- Connects a crown gear below to a propeller hub above.
- Heights from the top face of the upper bush, upward positive.
- Bushes: sintered bronze, 2.0 mm bore, at 0 to -2.5 and -7.1 to -9.6. The shaft goes in from above.
- Gear: plastic hub with a 1.75 mm bore, pressed on from -9.9 to -13.7.
- Thrust washer: nylon, 2.2 mm bore, 5 mm across and 0.3 mm thick, loose between the lower bush and the gear, at -9.6 to -9.9. The gear is pressed on until it stops on this washer, with a 0.08 mm feeler between the shaft's head and the upper bush.
- Propeller hub: a socket 3.58 mm round with flats 2.96 apart, closed at 4.5. One M1.6 x 3 screw clamps it from above through a 1.0 mm web.
- End play wanted: 0.08 mm.
- Torque up to 8.2 mN m, lift 0.67 N, up to 8,200 rpm, and side blows when a blade strikes.
- 400,000 a year.

A thick head, a journal and a thin tail are needed, 400,000 times a year. Turning them from 3.4 mm bar would cut most of it to chips, so the blank is cold headed from wire in soft C10C steel. It is then drilled and tapped, ground on the journal and nickel plated.

- The journal is 1.96 mm, which gives 0.04 mm of play in the bushes.
- The tail is 1.8 mm, so it passes both bushes before the gear is pressed on its knurl. Torsion there is only 16 x 8.2 / (π x 1.8³) = 7 MPa.
- The head is 3.4 mm across with flats 2.8 mm apart. The flats carry the torque, so the screw only has to hold the hub down. Beside the M1.6 thread, 0.6 mm of steel remains at the flats.
- The head's underside stands 0.08 mm above the bush and limits the end play.
- The thread is 2.6 mm deep; the screw uses 2.0 mm of it.

The part in CadQuery (millimetres):

```python
"""Rotor shaft. The top face of the upper bush, from which the brief measures, lies at z = 2.3."""

import cadquery as cq

END_PLAY = 0.08  # the gap between head and upper bush while the lift holds the gear up against its washer
SHAFT_D, SHAFT_TAIL_D, SHAFT_HEAD_D, SHAFT_FLATS = 1.96, 1.8, 3.4, 2.8
SHAFT_TIP, SHAFT_SHOULDER, SHAFT_TOP, SHAFT_TAP, SHAFT_DRILL, SHAFT_TAP_DRILL = -11.4, -7.2, 6.8, 2.6, 3.2, 1.25
BUSH_L = 2.5
BUSH_Z = (-7.3, -0.2)
SHAFT_NECK = BUSH_Z[1] + BUSH_L + END_PLAY
HUB_SCREW_D = 1.6


def make_rotor_shaft():
    """The head's flats drive the hub; the tail is knurled for the crown gear (the knurl isn't drawn), and thinner so that it passes the bushes"""
    tail, head = SHAFT_TAIL_D / 2, SHAFT_HEAD_D / 2
    top = cq.Workplane("XY", origin=(0, 0, SHAFT_TOP))
    return (
        cq.Workplane("XZ")
        .polyline([(0, SHAFT_TIP), (tail - 0.3, SHAFT_TIP), (tail, SHAFT_TIP + 0.3), (tail, SHAFT_SHOULDER), (SHAFT_D / 2, SHAFT_SHOULDER), (SHAFT_D / 2, SHAFT_NECK),
                   (head, SHAFT_NECK), (head, SHAFT_TOP - 0.3), (head - 0.3, SHAFT_TOP), (0, SHAFT_TOP)])
        .close()
        .revolve(360, (0, 0, 0), (0, 1, 0))
        .intersect(cq.Workplane("XY").box(SHAFT_FLATS, 2 * SHAFT_HEAD_D, 40))
        .cut(top.circle(HUB_SCREW_D / 2).extrude(-SHAFT_TAP))
        .cut(top.circle(SHAFT_TAP_DRILL / 2).extrude(-SHAFT_DRILL, combine=False))
    )


result = make_rotor_shaft()
```
